- Job: body of a two-pole 600 V surge protector, holding four terminals and two plug-in cartridges.
- Datum: rear face, rail middle; x across, z up, mm.
- Envelope 36 x 90, front at 49.4; rail recess 5.4 deep, z +17.7 to -17.9.
- Cartridges: 17.8 x 44.8, at x ±9, seated at depth 20.2. Blades 1 thick and ribs 1.6 thick lie at x -2 from each centre; blades reach z ±29. Catches at depth 38.9 to 41.7; coding notch at z +9.
- Terminals at x ±9, z ±35.3: strip foot 14.4 wide (lower two joined), front face at 25.7; cage 14 x 8; saddle 11 wide; screw head 9.5 across, seated at 40.3, lifting 2.2.
- Wires to 25 mm² and forks 12 x 2 enter from top and bottom.
- Rear plate: 33 wide, front at 6.8, barbs at z ±33. Fin: 2.6 thick, dovetailed on top. Latch at x -7.5 needs an upper stop.
- Cartridge pull 60 N; air 70 °C; 100,000 a year.

The part must insulate and guide many pieces, so I mould it in flame-retardant PA6 with walls around 1.4 mm. A U shape leaves the cartridges between two terminal towers.

The chambers open to the rear, which lets one core form them and whole terminals be loaded from behind. Four slides form the side windows and the openings at both ends. A central partition, 1.4 mm thick at its rear edge, separates the poles.

Screwdriver holes are 7 mm across, smaller than the 9.5 mm heads, and an inner rim stops each head after its 2.2 mm lift. Wire entries narrow to 9.6 x 10.8 mm and fork slots to 13.6 x 4 mm, with flared mouths.

Guide grooves are 1.9 mm at the waist, leaving 0.15 mm beside each 1.6 mm rib. Core and cavity each form half of a groove and meet on a 3° slant. An 8 mm pin in each bay enters the right cartridge's notch and blocks a reversed one.

The part in CadQuery (millimetres):

```python
"""Shell."""

from math import copysign, cos, radians, tan
import cadquery as cq

WIDTH, HEIGHT, DEPTH, MODULE = 36, 90, 49.4, 18
SIDE, TOP, POLE = WIDTH / 2, HEIGHT / 2, MODULE / 2
WALL, DRAFT, SEAM, PLAY = 1.4, 0.5, 0.1, 0.2
SHUT_OFF = 3                                               # lean of the edges along which cavity and core shut
SCAR_L, SCAR_H = 5, 0.6                                    # pockets for the scars of gates
RAIL_Y = 5.4
RAIL_Z = 17.7
BAY_Y, BAY_Z = 20.2, 22.6                                  # the U that takes the cartridges
BEVEL, LEAN, RIM_Y = 3.5, 1.8, 4.5                         # front bevels; lean and depth of the rear top rim
PLATE_Y = RAIL_Y + WALL
SNAP_Z = 33
SNAP_L = 2.4
SNAP_H = 4.8
ENTRY_W, ENTRY_Y, ENTRY_L = 9.6, 16, 10.8                  # wire entries for 4 to 25 mm2, IEC 60999
FORK_W, FORK_L, FORK_Y = 13.6, 4, 40.3                     # slots for a comb fork 12 wide and up to 2 thick
FIN_T, FIN_HALF, FIN_FOOT, DOVETAIL = 2.6, 20.2, 1.4, 13
FIN_Y = RIM_Y + FIN_HALF
LATCH_X = -7.5
EYE_X = 3.9
STOP_Z = -23.8
SCREW_Z = 35.3
HEAD_H = 3.7
FORK_T = 2
STRIP_Y = 23.3
STRIP_T = 2.4
STRIP_FACE = STRIP_Y + STRIP_T
SADDLE_W = 11
COLLAR_Y = FORK_Y + FORK_T + HEAD_H + PLAY
FOOT_W, FOOT_Z0, FOOT_Z1 = 14.4, 24.3, 29.3
FOOT_PLAY, FOOT_PAD_Z = 0.3, 26                            # a pad on the partition locates the pole strip's foot
CAGE_W = 14
CAGE_L = 8
BLADE_X = -2
GROOVE_W = 1.9
GROOVE_MOUTH = 2.4
GROOVE_FLANK = 10
KEY_X, KEY_Z, KEY_W, KEY_T, KEY_L = -3.9, 9, 3.6, 1.6, 8   # coding pin; its height above the middle stands for 600 V DC
CATCH_X0, CATCH_X1, CATCH_L = 1, 4.5, 2.8
CASE_T = 17.8
LID_Z = CASE_T - WALL
BLADE_TIP = 29


def block(x0, x1, y0, y1, z0, z1):
    return cq.Workplane().box(x1 - x0, y1 - y0, z1 - z0, centered=False).translate((x0, y0, z0))


def outline(corners):
    """A polygon whose corners are (x, y) or (x, y, radius)."""
    sketch = cq.Sketch().polygon([c[:2] for c in corners + corners[:1]])
    for x, y, radius in (c for c in corners if len(c) == 3):
        sketch = sketch.reset().vertices(cq.selectors.NearestToPointSelector((x, y, 0))).fillet(radius)
    return sketch.reset()


def drafted(plane, x0, x1, y0, y1, amount, angle=DRAFT, radius=0, corners=None):
    """Extrudes a rectangle with flanks that draw in from it, or spread if the angle is negative."""
    if angle < 0:
        spread = abs(amount) * tan(radians(-angle))
        return drafted(plane.workplane(offset=amount), x0 - spread, x1 + spread, y0 - spread, y1 + spread,
                       -amount, -angle, radius + spread if radius else 0, corners)
    section = cq.Sketch().rect(x1 - x0, y1 - y0)
    if radius:
        section = section.vertices(corners).fillet(radius).reset()
    return plane.pushPoints([((x0 + x1) / 2, (y0 + y1) / 2)]).placeSketch(section).extrude(amount, taper=angle)


def at_depth(y):
    """The x-z plane at y; a positive extrusion runs to the rear."""
    return cq.Workplane("XZ", origin=(0, y, 0))


TERMINALS = [(x, z) for z in (SCREW_Z, -SCREW_Z) for x in (POLE, -POLE)]
REAR_LINE = [(LEAN, TOP, 1), (0, RAIL_Z, 0.8), (RAIL_Y, RAIL_Z), (RAIL_Y, -RAIL_Z - PLAY), (3.4, -RAIL_Z - PLAY, 1),
             (0, -20.2, 1.5), (0, -42.8, 1), (BEVEL, -TOP, 1)]


def groove_halves(y0, side):
    """The chambers' half (1) or the bay's half (-1) of the guide grooves, whose waist crosses the wall of the U on a slant."""
    lean, height = radians(SHUT_OFF), WALL + PLAY
    z, length = BAY_Z + (y0 - BAY_Y) * tan(lean), DEPTH - WALL - y0
    waist = GROOVE_W / 2
    wide = waist + height * tan(radians(GROOVE_FLANK))
    halves = cq.Workplane()
    for x in (BLADE_X + POLE, BLADE_X - POLE):
        section = cq.Wire.makePolygon(
            [cq.Vector(x + dx, y0, z + dz)
             for dx, dz in ((waist, 0), (wide, side * height), (-wide, side * height), (-waist, 0))],
            close=True)
        groove = cq.Solid.extrudeLinear(section, [], cq.Vector(0, length, length * tan(lean)))
        halves = halves.union(cq.Workplane(obj=groove))
    return halves.mirror("XY", union=True)


def shell_hollow():
    """The room inside the shell: four alike terminal chambers, open to the rear."""
    inner_x, inner_z, floor = SIDE - WALL, TOP - WALL, BAY_Y - WALL
    length = PLATE_Y - DEPTH + WALL
    room = (
        drafted(at_depth(PLATE_Y), 3.6, inner_x, -5, inner_z, length, radius=0.6, corners=">X and >Y")
        .union(drafted(at_depth(PLATE_Y), 0.7, 10, -5, inner_z - 1.1, length, radius=0.6, corners="<X and >Y"))
        .intersect(block(0, SIDE, 0, DEPTH, 0, TOP))
    )
    # wall of the U, and the front bevel
    for corners in ([(floor, 0), (DEPTH, 0), (DEPTH, BAY_Z + WALL + 0.3), (floor, BAY_Z + WALL)],
                    [(DEPTH - BEVEL - 2, TOP), (DEPTH, TOP - BEVEL - 2), (DEPTH, TOP)]):
        room = room.cut(cq.Workplane("YZ").polyline(corners).close().extrude(SIDE))

    rib_x, cage_end = SADDLE_W / 2 + 0.45, SCREW_Z + CAGE_L / 2 + 0.45
    ribs = ((0, POLE - rib_x), (POLE + rib_x, SIDE))
    # ribs that guide cage and saddle and locate the strip's foot
    guides = [(x0, x1, FOOT_Z1 + 0.3, FOOT_Z1 + 1.5) for x0, x1 in ribs]
    guides.append((0, POLE - CAGE_W / 2 - 0.5, FOOT_Z1 + 0.3, FOOT_Z1 + 3.5))
    guides.append((0, POLE - FOOT_W / 2 - FOOT_PLAY, BAY_Z, FOOT_PAD_Z))      # pad that keeps the socket in line with its blade
    for guide in guides:
        room = room.cut(drafted(at_depth(floor), *guide, floor - DEPTH, -DRAFT))
    # the outer guides, and four corners that the strip's foot lies on
    for x0, x1 in ribs:
        for z0, z1 in ((cage_end, cage_end + 1), (FOOT_Z1 - 1.3, FOOT_Z1 + 0.6), (BAY_Z, FOOT_Z0 + 1.8)):
            room = room.cut(drafted(at_depth(STRIP_FACE), x0, x1, z0, z1, STRIP_FACE - DEPTH, -DRAFT))
    # traps the screw's head
    room = room.cut(drafted(at_depth(COLLAR_Y), POLE - 4.6, POLE + 4.6, FOOT_Z1 + 0.6, SCREW_Z + 4.6,
                            COLLAR_Y - DEPTH, -DRAFT, 4.4, ">Y"))
    # ramp for the rear plate's barb
    lead_in = (
        cq.Workplane("XY", origin=(0, 0, SNAP_Z))
        .polyline([(inner_x, -1), (inner_x + 0.7, -1), (inner_x, 4.4)]).close()
        .extrude(3, both=True)
    )
    room = room.union(lead_in).mirror("XY", union=True).mirror("YZ", union=True)
    room = room.union(groove_halves(floor, 1))
    # the earth bridge crosses the partition
    room = room.union(drafted(at_depth(PLATE_Y), -2, 2, -FOOT_Z1 - 0.4, -FOOT_Z0 + 0.3, PLATE_Y - STRIP_FACE))
    room = room.union(block(-inner_x, inner_x, -1, PLATE_Y, -TOP, inner_z))
    room = room.union(block(-inner_x, inner_x, -1, RIM_Y, inner_z, TOP))
    # holds the fin
    foot_x, neck_x = FIN_T / 2 + 1.35, FIN_T / 2 + 0.25
    foot_z, neck_z = TOP - FIN_FOOT - 0.2, TOP - 0.4
    tip_x, tip_z = foot_x - 1.5 * (foot_x - neck_x), foot_z + 1.5 * (neck_z - foot_z)
    dovetail = (
        at_depth(RIM_Y)
        .polyline([(-foot_x, foot_z), (foot_x, foot_z), (tip_x, tip_z), (-tip_x, tip_z)]).close()
        .extrude(-DOVETAIL - PLAY, taper=DRAFT)
        .union(drafted(at_depth(RIM_Y), -neck_x, neck_x, TOP - 1, TOP + 1, -DOVETAIL - PLAY))
    )
    room = room.union(dovetail)
    # room for the fin's gate scar
    room = room.union(drafted(at_depth(PLATE_Y), -0.9, 0.9, TOP - FIN_FOOT - SCAR_H, TOP - FIN_FOOT + SCAR_H, -SCAR_L))
    # reaches into the latch's slot and stops it when shut
    return room.cut(drafted(at_depth(RAIL_Y - 1.5), LATCH_X - 0.55, LATCH_X + 0.55, STOP_Z, STOP_Z + 2.6,
                            RAIL_Y - 1.5 - BAY_Y, -DRAFT))


def shell_ports():
    """The openings in one end: wire entries, fork slots, and under these the windows for the cartridges' catches."""
    ports = cq.Workplane()
    for x in (POLE, -POLE):
        for w, y0, y1, lead in ((ENTRY_W, ENTRY_Y, ENTRY_Y + ENTRY_L, 0.8), (FORK_W, FORK_Y - FORK_L / 2, FORK_Y + FORK_L / 2, 0.5)):
            depth = lead / tan(radians(30))
            mouth = drafted(cq.Workplane("XY", origin=(0, 0, TOP)),
                            x - w / 2 - lead, x + w / 2 + lead, y0 - lead, y1 + lead, -depth, 30)
            throat = drafted(cq.Workplane("XY", origin=(0, 0, TOP - depth)), x - w / 2, x + w / 2, y0, y1, -5)
            ports = ports.union(mouth).union(throat)
        window = drafted(cq.Workplane("XY", origin=(0, 0, TOP - 2)), x + CATCH_X0 - 0.5, x + CATCH_X1 + 0.5,
                         FORK_Y - CATCH_L / 2 - 0.35, FORK_Y + CATCH_L / 2 + 0.5, BAY_Z - TOP + 2)
        ports = ports.union(window)
    return ports


def snap_windows():
    return (
        cq.Workplane()
        .pushPoints([(x, RAIL_Y + SNAP_L / 2, z) for x in (SIDE, -SIDE) for z in (SNAP_Z, -SNAP_Z)])
        .box(3 * WALL, SNAP_L + 0.3, SNAP_H)
    )


def tool_relief():
    """A ramp in the underside that leads a screwdriver into the latch's eye."""
    return (
        cq.Workplane("YZ", origin=(LATCH_X, 0, 0))
        .polyline([(RAIL_Y, -TOP), (RAIL_Y + 5, -TOP), (RAIL_Y, 1 - TOP)]).close()
        .extrude(EYE_X, both=True)
    )


mouth_z = BAY_Z + 0.3
tower = [(DEPTH - BEVEL, -TOP, 2), (DEPTH, BEVEL - TOP, 2), (DEPTH, -mouth_z, 1), (BAY_Y, -BAY_Z, 0.8)]
shell = (
    cq.Workplane("YZ")
    .placeSketch(outline(REAR_LINE + tower + [(y, -z, r) for y, z, r in reversed(tower)]))
    .extrude(SIDE, both=True)
    .faces("|X").edges().fillet(0.35)
)
# shallow panel beside the rail
panel = outline([(0, -RAIL_Z - PLAY), (14.6, -RAIL_Z - PLAY, 3), (14.6, RAIL_Z, 2), (0, RAIL_Z)])
for x in (SIDE, -SIDE):
    shell = shell.cut(cq.Workplane("YZ", origin=(x, 0, 0)).placeSketch(panel).extrude(0.25, both=True))
shell = shell.cut(shell_hollow())
ports = shell_ports()
shell = shell.cut(ports).cut(ports.mirror("XY"))      # lower end
shell = shell.cut(block(-FIN_T / 2 - SEAM, FIN_T / 2 + SEAM, RIM_Y, FIN_Y + FIN_HALF + SEAM, TOP - FIN_FOOT - SEAM, TOP))
shell = shell.cut(snap_windows()).cut(tool_relief())
# screwdriver holes, smaller than the heads
shell = shell.cut(at_depth(DEPTH).pushPoints(TERMINALS).circle(3.5).extrude(DEPTH - COLLAR_Y, taper=DRAFT))
shell = shell.cut(groove_halves(BAY_Y, -1))
# mouths of the guide grooves and their lead-ins
for half, depth, angle in ((GROOVE_MOUTH / 2, WALL, DRAFT), (GROOVE_MOUTH / 2 + 0.4, 0.8, 30)):
    for x, z in TERMINALS:
        z0, z1 = sorted((copysign(BAY_Z - 1, z), copysign(BLADE_TIP + half - 0.7, z)))
        shell = shell.cut(drafted(at_depth(DEPTH), x + BLADE_X - half, x + BLADE_X + half, z0, z1, depth, angle))
# hold a wrong or reversed cartridge short of the sockets
for x in (KEY_X + POLE, KEY_X - POLE):
    shell = shell.union(drafted(at_depth(BAY_Y), x - KEY_W / 2, x + KEY_W / 2, KEY_Z - KEY_T / 2, KEY_Z + KEY_T / 2,
                                -KEY_L, radius=0.4))
# room for the gate scars of case and lid
scars = (
    cq.Workplane()
    .pushPoints([(x + CASE_T / 2 - LID_Z + PLAY, BAY_Y) for x in (POLE, -POLE)])
    .box(2.2, 2 * SCAR_H, SCAR_L)
)
shell = shell.cut(scars)

result = shell
```
